Behind the smoked visor of an egg-shaped toy robot, one frame must clamp the visor's flange, keep the light of two ring-shaped eyes apart and carry their LED board; the datum is the floor under the egg's axis, with y rearward and z up. The visor's flange is 70 mm wide, its back 3.6 mm under a skin about 50 mm in radius at eye height; the board's front face lies at y −29, with screws at x 0, z 62 and 78, and eight LEDs an eye on an oval 16.6 × 18 mm centred at x ±19, z 70. The frame fixes to two bosses that end at x ±38, y −21, z 65, takes a 70 N push on the visor, and is needed 50,000 times a year.

Light must not leak between the eyes or through the frame, so this is a black ABS moulding. Its front follows the visor's curve, and a 1.6 mm flange presses on the visor's own.

Each eye is an oval well, 20.6 × 22 mm, with its floor at y −31.4. Eight 2.8 mm holes in the floor let the LEDs through. A black core in the middle of each well makes the glow a ring. It is hollow from behind, with walls of about 1.2 mm, so that it doesn't sink.

The 70 N push pulls 35 N on each of two ears, which are 14 mm high and 2.4 mm thick. With the screw 3.3 mm from the leg, that bends the ear to about 9 MPa; the long span between the ears is bent harder, and has to be tested. Three ribs a side tie the legs to the wells. The board screws to two posts between the eyes.

The mould opens fore and aft, so the steel between ear and flange has to draw forward past the flange's edge. If each leg's outer face leaned outward to the front, a flange that kept its full width, to x ±35, would overhang it by up to 0.27 mm and the leg would catch. So that face leans 0.75° inward to the front, from x ±34.7 at the ear, and the flange is trimmed flush with it beside the legs, at about x ±34.6.

CAD program (build123d, mm):

```python
"""Eye baffle."""

import functools
import math
from build123d import *

WALL = 2.2  # shells
WEB = 1.6  # inner pieces
RIB = 1.2
EAR = 2.4  # lugs that carry a load into a screw
DRAFT = 0.75  # degrees
SLOPE = math.tan(math.radians(DRAFT))
PLAY = 0.1  # a side, between pieces that locate each other
FILM = 0.04  # between curved faces that lie on each other
SCREW_D = 2.3
SCREW_L = 8
PILOT = 1.8
CLEAR = 2.5
BOSS = 5
HEIGHT = 110
RADIUS = 54
SEAM = 37
DOME = [(0, HEIGHT), (20, HEIGHT), (45, 98), (RADIUS, 73), (RADIUS, SEAM)]
VISOR_W, VISOR_TOP, VISOR_MID, VISOR_LOW = 66.4, 88.2, 66, 53.2
VISOR_FULL, VISOR_BROW, VISOR_CHEEK = 20.5, 80, 55  # poles of its outline
VISOR_RIM = 1.2
VISOR_FLANGE = 1.8
FLANGE_T = 1.4
EYE_X, EYE_Z, EYE_OUT, EYE_IN = 19, 70, (10.3, 11), (6.3, 7)  # half width, half height
EYE_LEDS, LED_RING, LED_HOLE = 8, (8.3, 9), 2.8
EYE_FLOOR_Y, EYE_BOARD_Y = -31.4, -29  # front faces
EYE_SCREWS = [(0, 62), (0, 78)]
BAFFLE_SCREW, BAFFLE_EAR_Y, BAFFLE_EAR_H = (38, 65), -21, 14
UP = (0, 0, 1)
FORE = (0, -1, 0)
AFT = (0, 1, 0)
ON = (Align.CENTER, Align.CENTER, Align.MIN)
CUT, KEEP = Mode.SUBTRACT, Mode.INTERSECT


def pairs(points):
    """Each point and its mirror image across the middle plane."""
    return [(side * p[0], *p[1:]) for p in points for side in (1, -1)]


def upright(points, y):
    return [(x, y, z) for x, z in points]


def pins(tips, d, length, way, mode=Mode.ADD):
    """Bosses or cored holes, d across at their tips, that widen by the draft along way."""
    with Locations(*[Plane(tip, z_dir=way) for tip in tips]):
        Cone(d / 2, d / 2 + length * SLOPE, length, align=ON, mode=mode)


def bores(starts, d, length, way):
    with Locations(*[Plane(start, z_dir=way) for start in starts]):
        Cylinder(d / 2, length, align=ON, mode=CUT)


def pilots(mouths, depth, way):
    """Drafted pilot holes for the screws, each with a lead-in."""
    with Locations(*[Plane(mouth, z_dir=way) for mouth in mouths]):
        Cone((PILOT + depth * SLOPE) / 2, (PILOT - depth * SLOPE) / 2, depth, align=ON, mode=CUT)
        Cone(SCREW_D / 2 + PLAY, PILOT / 2, 0.4, align=ON, mode=CUT)


def slab(x, y, z, way=None):
    """A box between these limits; with way, it has them at one end and widens by the draft along way."""
    spans = [sorted(span) for span in (x, y, z)]
    if way is None:
        return Solid.make_box(*(b - a for a, b in spans), Plane(tuple(a for a, b in spans)))
    k = [abs(v) for v in way].index(1)
    (u0, u1), (v0, v1) = spans[(k + 1) % 3], spans[(k + 2) % 3]
    ends = []
    for at, g in zip(spans[k][::way[k]], (0, (spans[k][1] - spans[k][0]) * SLOPE)):
        corners = [(at, u, v) for u, v in ((u0 - g, v0 - g), (u1 + g, v0 - g), (u1 + g, v1 + g), (u0 - g, v1 + g))]
        ends.append(Wire.make_polygon([c[-k:] + c[:-k] for c in corners]))
    return Solid.make_loft(ends, ruled=True)


def both(x, y, z, way=None):
    """A slab on each side of the middle plane."""
    return [slab((side * x[0], side * x[1]), y, z, way) for side in (1, -1)]


def twice(solid):
    return [solid, solid.mirror(Plane.YZ)]


def about(middle, width):
    return middle - width / 2, middle + width / 2


def inside(poles, depth):
    """The curve that runs depth inside a Bezier outline."""
    curve = Edge.make_bezier(*[(r, 0, z) for r, z in poles])
    if not depth:
        return curve
    spots = [(curve.position_at(k / 24), curve.tangent_at(k / 24)) for k in range(25)]
    return Edge.make_spline([p + Vector(t.Z, 0, -t.X) * depth for p, t in spots], [spots[0][1], spots[-1][1]], scale=False)


def turned(curves, start=0, arc=360):
    """The solid between an outline and the z axis."""
    first, last = curves[0].position_at(0), curves[-1].position_at(1)
    corners = [p for p in (last, Vector(0, 0, last.Z), Vector(0, 0, first.Z), first)]
    lines = [Edge.make_line(a, b) for a, b in zip(corners, corners[1:]) if (a - b).length > 1e-6]
    return Solid.revolve(Face(Wire([*curves, *lines])).rotate(Axis.Z, start), arc, Axis.Z)


@functools.cache
def dome(depth=0, side=0):
    """The egg above its seam; side -1 gives the front half, 1 the rear."""
    return turned([inside(DOME, depth)], 180 * (side < 0), 180 if side else 360)


def layer(outer, inner, room):
    """What lies in room between two depths under the dome's skin."""
    with BuildPart() as skin:
        add(room)
        add(dome(outer), mode=KEEP)
        add(dome(inner), mode=CUT)
    return skin.part


def visor_room(grow=0):
    """The visor's outline, drawn through the face."""
    x, top, low = VISOR_W / 2 + grow, VISOR_TOP + grow, VISOR_LOW - grow
    full, brow, cheek = VISOR_FULL + 0.6 * grow, VISOR_BROW + 0.6 * grow, VISOR_CHEEK - 0.8 * grow
    with BuildPart() as room:
        with BuildSketch(Plane.XZ.offset(15)):
            with BuildLine():
                for side in (1, -1):
                    Bezier((0, top), (side * full, top), (side * x, brow), (side * x, VISOR_MID))
                    Bezier((side * x, VISOR_MID), (side * x, cheek), (side * full, low), (0, low))
            make_face()
        extrude(amount=RADIUS)
    return room.part


def eye_room(half, grow, way, back=EYE_FLOOR_Y):
    """An oval through the left eye, from y = back forward; it widens to the front by way times the draft."""
    ends = []
    for y in (back, -RADIUS):
        g = grow + way * (EYE_FLOOR_Y - y - 10) * SLOPE
        ends.append(Wire([Edge.make_ellipse(half[1] + g, half[0] + g, Plane((EYE_X, y, EYE_Z), x_dir=UP, z_dir=FORE))]))
    return Solid.make_loft(ends, ruled=True)


FLANGE_IN = WALL + FILM + FLANGE_T  # depth of the visor flange's back
PANEL = WALL + 2 * FILM  # depth of the baffle's face


def led_places():
    """x and z of the LEDs behind both rings."""
    turns = [2 * math.pi * (k + 0.5) / EYE_LEDS for k in range(EYE_LEDS)]
    return [(side * (EYE_X + LED_RING[0] * math.cos(t)), EYE_Z + LED_RING[1] * math.sin(t)) for side in (1, -1) for t in turns]


@functools.cache
def make_baffle():
    back, (x, z) = EYE_FLOOR_Y + RIB, BAFFLE_SCREW
    leg = about(VISOR_W / 2 + 0.3, EAR)
    with BuildPart() as hollow:
        add(visor_room(-3.2))
        add(dome(PANEL + RIB), mode=KEEP)
    with BuildPart() as wells:
        add(twice(eye_room(EYE_OUT, RIB, 1, back)))
        pins(upright(EYE_SCREWS, EYE_BOARD_Y), BOSS - 0.6, 25, FORE)
        add([rib for up in (-4.5, 0, 4.5) for rib in both((EYE_X + EYE_IN[0] - 1, leg[0] + 0.4), (back, -RADIUS), about(z + up, WEB), FORE)])  # tie the ears' legs to the wells
        add(dome(PANEL + WEB / 2), mode=KEEP)
        add(layer(WALL, FLANGE_IN + 0.3, visor_room(3) - visor_room(-VISOR_RIM - PLAY - FILM)), mode=CUT)  # clears the visor's rim
    with BuildPart() as pupils:
        add(twice(eye_room(EYE_IN, 0, -1, EYE_FLOOR_Y + 0.5)))
        add(dome(PANEL), mode=KEEP)
    with BuildPart() as cores:
        add(twice(eye_room(EYE_IN, -RIB, -1, back + 1)))
        add(dome(PANEL + RIB), mode=KEEP)
    with BuildPart() as ears:
        add(both(leg, (BAFFLE_EAR_Y + EAR, -40), about(z, BAFFLE_EAR_H), FORE))
        add(dome(FLANGE_IN + WEB / 2), mode=KEEP)
        add(both((leg[0], x + 2.6), (BAFFLE_EAR_Y, BAFFLE_EAR_Y + EAR), about(z, BAFFLE_EAR_H)))
    with BuildPart() as baffle:
        add(layer(PANEL, FLANGE_IN + 0.5, visor_room(-VISOR_RIM - PLAY)))
        add(layer(FLANGE_IN + FILM, FLANGE_IN + WEB, visor_room(VISOR_FLANGE)))
        add(hollow.part, mode=CUT)
        add([wells.part, ears.part])
        add(both((leg[1], RADIUS), (BAFFLE_EAR_Y, -RADIUS), about(z, BAFFLE_EAR_H + 2 * PLAY), FORE), mode=CUT)  # the mould draws forward from the ears, past legs and flange
        add(twice(eye_room(EYE_OUT, 0, 1)), mode=CUT)
        add(pupils.part)
        add(cores.part, mode=CUT)
        bores(upright(led_places(), back + 1), LED_HOLE, RIB + 2, FORE)
        bores(upright(pairs([BAFFLE_SCREW]), BAFFLE_EAR_Y), CLEAR, EAR, AFT)
        pilots(upright(EYE_SCREWS, EYE_BOARD_Y), SCREW_L + 1, FORE)
    return baffle.part


result = make_baffle()
```
